Each of the two main springs in our circuit breaker pushes against a fixed post through the eye of its telescopic guide. Design one post for both places.

The post bridges the space between the mechanism's rear plate and the cabinet wall. From the plate's back face, the eye lies at 27 to 39 mm and the wall at 88 mm. The plate is 5 mm thick with a Ø14 hole, the wall has a Ø9 hole. The eye's bore is Ø16, and it swings a few degrees at every operation. On the spring's side the guide thickens to a Ø38 collar, which begins 13 mm from the post's axis.

Post and spring are put together on the bench and fixed to the plate from behind; the wall comes later. Until then a pin through the telescopic guide holds the spring compressed, so that it does not push on the post. The stronger spring pushes across the post with 5.1 kN. Indoor use, 1200 posts a year.

Taken as a beam resting on plate and wall, the post is bent at the eye with 5.1 kN × 33 × 55/88 mm = 105 N m. In the Ø15.95 journal that is about 264 MPa, more than mild steel's yield point, so the post is turned from 42CrMo4 and blackened.

The eye sits between a shoulder and a circlip, with 0.2 mm of play on each side. The circlip goes on from the front, so spring and post form one unit before they meet the plate.

Behind the eye the post grows to Ø22. That makes the shoulder and a broad foot on the wall, and still passes the guide's collar with 2 mm to spare.

At the front, a Ø13.95 spigot locates the post in the plate. It is 4.5 mm long, 0.5 less than the plate, so that a screw and large washer clamp the plate and not the spigot's end. Both ends are tapped M8.

The part in build123d (millimetres):

```python
"""Spring post. A pillar that carries a spring guide's eye. z = 0 is the back of the rear plate."""

from build123d import *

O = Vector(0, 0)


def layer(start, thickness):
    return start, start + thickness


def thick(span):
    return span[1] - span[0]


RUN = 0.05
FLOAT = 0.2
LEAD_IN = 1
CIRCLIP = {16: (15.2, 20, 1), 20: (19, 23.2, 1.2)}  # DIN 471
PILLAR_TAP = (8, 19)
WALL_Y = layer(195, 5)
FRONT_PLATE_Y, REAR_PLATE_Y = layer(35, 5), layer(102, 5)
PLATE_T = thick(FRONT_PLATE_Y)
WALL_PILLAR_D = 22
POST_SPIGOT = 14
EYE_Y = layer(134, 12)
EYE_PIN = 16
DOWN = (Align.CENTER, Align.CENTER, Align.MAX)


def outline(points, mode=Mode.ADD):
    """A polygon through the points, either way round."""
    points = [Vector(*p) for p in points]
    area = sum(a.X * b.Y - a.Y * b.X for a, b in zip(points, points[1:] + points[:1]))
    Polygon(*(points if area > 0 else points[::-1]), align=None, mode=mode)


def half_section(points):
    """A closed (radius, z) outline to revolve."""
    with BuildSketch(Plane.XZ) as section:
        outline(points)
    return section.sketch


def stepped(start, steps, bore=0, edge=0.5):
    """Half section of a shaft from z = start through steps of (diameter, up to z), with chamfered ends and a lead-in to each press seat."""
    points, z = [], start
    for k, (diameter, end) in enumerate(steps):
        before, behind = [LEAD_IN * (0 <= j < len(steps) and 0 < diameter - steps[j][0] < FLOAT) for j in (k - 1, k + 1)]
        points += [(diameter / 2, z + before), (diameter / 2, end - behind)]
        z = end
    (r0, z0), (r1, z1) = points[0], points[-1]
    if edge:
        points = [(r0 - edge, z0), (r0, z0 + edge), *points[1:-1], (r1, z1 - edge), (r1 - edge, z1)]
    return half_section([(bore / 2, z0), *points, (bore / 2, z1)])


def drill(plane, places, diameter, depth=None, point=False):
    """Holes into a plane against its normal: through both ways, or to a depth, flat or with the drill's point."""
    with Locations(*[plane.location * Pos(Vector(*p)) for p in places]):
        if depth is None:
            Cylinder(diameter / 2, 2000, mode=Mode.SUBTRACT)
        else:
            Cylinder(diameter / 2, depth, align=DOWN, mode=Mode.SUBTRACT)
            if point:
                with Locations((0, 0, -depth)):
                    Cone(0, diameter / 2, 0.3 * diameter, align=DOWN, mode=Mode.SUBTRACT)


def top(z):
    return Plane.XY.offset(z)


def underside(z):
    return Plane((0, 0, z), x_dir=(1, 0, 0), z_dir=(0, 0, -1))


def pillar(steps, start=0):
    with BuildPart() as piece:
        revolve(stepped(start, steps), Axis.Z)
        for end in (underside(start), top(steps[-1][1])):
            drill(end, [O], *PILLAR_TAP, point=True)
    return piece.part


journal, clip = EYE_PIN - RUN, CIRCLIP[EYE_PIN]
eye = [y - REAR_PLATE_Y[1] for y in (EYE_Y[0] - FLOAT, EYE_Y[1] + FLOAT)]

result = pillar([(POST_SPIGOT - RUN, 0), (journal, eye[0] - clip[2] - RUN), (clip[0], eye[0]), (journal, eye[1]), (WALL_PILLAR_D, WALL_Y[0] - REAR_PLATE_Y[1])], 0.5 - PLATE_T)
```
